Design the cover for the battery opening of a scaffold's drive box; it keeps out sanding dust and paint splashes, carries no load, and comes off with a hand tool. The opening is in the flat top, 160 mm wide, from 17 to 129 mm behind the front face, and the box's top front edge is rounded to 4 mm. M5 threads wait in the front face, 27 mm below the top and 55 mm to each side of the opening's middle, and one in the top, on the middle and 142 mm back; tube clamps stand on the top 95 mm to one side of the middle and 101 mm to the other, and the 50 mm tube they hold crosses 17 mm above the top, its axis 150 mm behind the front face. 200 covers are needed a year.

The threads lie in two faces, so the cover is an angle: a top plate and a front lip, from 2 mm DC01 with a single bend. The bend's inside radius is 2 mm, smaller than the box's 4 mm edge, so both legs lie flat on the box.

A width of 180 mm laps the opening by 10 mm each side and stays 5 mm from the nearer clamp. The plate reaches 155 mm back, 26 mm past the opening and far enough to take the rear screw. The lip is 46 mm high outside and carries the other two. The rear screw lies under the tube, with 16 mm between plate and tube. A common 3 mm hexagon key, 20 mm on its short arm, doesn't go in there, so this screw needs a hexagon head for an 8 mm spanner, a washer of 10 mm under it, because the head alone hardly laps the 6.5 mm hole, and a length of 12 mm at most to lift out; the cover then draws off forward.

The holes are 6.5 mm for M5 screws, because the positions add up across bends in both cover and box. Free corners have a 6 mm radius. The piece is tumbled, then powder coated. There is no gasket: this covers against dust and splashes, not against a hose.

The model, in FreeCAD:

```python
"""Hatch. Origin on the floor: midway across the opening's width, 115 mm behind the box's front face and 333 mm below its top. The front faces -y."""

import math

import FreeCAD as App
import Part
from FreeCAD import Vector

SHEET = 2
BOX_HALF = 115
BOX_TOP = 333
HATCH_X, HATCH_W, HATCH_LOW, HATCH_BACK = -162, 180, 289, 40
HATCH_SCREW_X, HATCH_SCREW_Z, HATCH_SCREW_Y = (HATCH_X - 55, HATCH_X + 55), 306, 27
ROOMY = {5: 6.5, 8: 10}                  # holes that line up across bends and welds
X, Y, Z = Vector(1, 0, 0), Vector(0, 1, 0), Vector(0, 0, 1)


def folded(back, front, top, low, t=SHEET, r=SHEET):
    """Section of a folded sheet, at the hatch's -x side. The sizes are those of its outer face; r is the inside radius."""
    def point(y, z):
        return Vector(-HATCH_W / 2, y, z)

    def line(a, b):
        return Part.LineSegment(point(*a), point(*b)).toShape()

    y, z = front + t + r, top - t - r    # centre of the bend

    def bend(radius):
        d = radius * math.sqrt(0.5)
        return Part.Arc(point(y, z + radius), point(y - d, z + d), point(y - radius, z)).toShape()

    return Part.Face(Part.Wire([
        line((back, top), (y, top)),
        bend(r + t),
        line((front, z), (front, low)),
        line((front, low), (front + t, low)),
        line((front + t, low), (front + t, z)),
        bend(r),
        line((y, top - t), (back, top - t)),
        line((back, top - t), (back, top)),
    ]))


def holes(d, points, way, reach=2 * SHEET + 1):
    """Round holes along way, reaching to both sides of each point."""
    return [Part.makeCylinder(d / 2, 2 * reach, p - way * reach, way) for p in points]


LIP_SCREWS = [(x, -BOX_HALF, HATCH_SCREW_Z) for x in HATCH_SCREW_X]
HATCH_SCREW = (HATCH_X, HATCH_SCREW_Y, BOX_TOP)

front, top = -BOX_HALF - SHEET, BOX_TOP + SHEET
hatch = folded(HATCH_BACK, front, top, HATCH_LOW).extrude(X * HATCH_W)
# the free corners are the only edges as short as the sheet is thick
hatch = hatch.makeFillet(6, [e for e in hatch.Edges if abs(e.Length - SHEET) < 1e-6])
hatch = hatch.cut(holes(ROOMY[5], [Vector(x - HATCH_X, y, z) for x, y, z in LIP_SCREWS], Y)
                  + holes(ROOMY[5], [Vector(0, *HATCH_SCREW[1:])], Z))

result = hatch
Part.show(result)
```
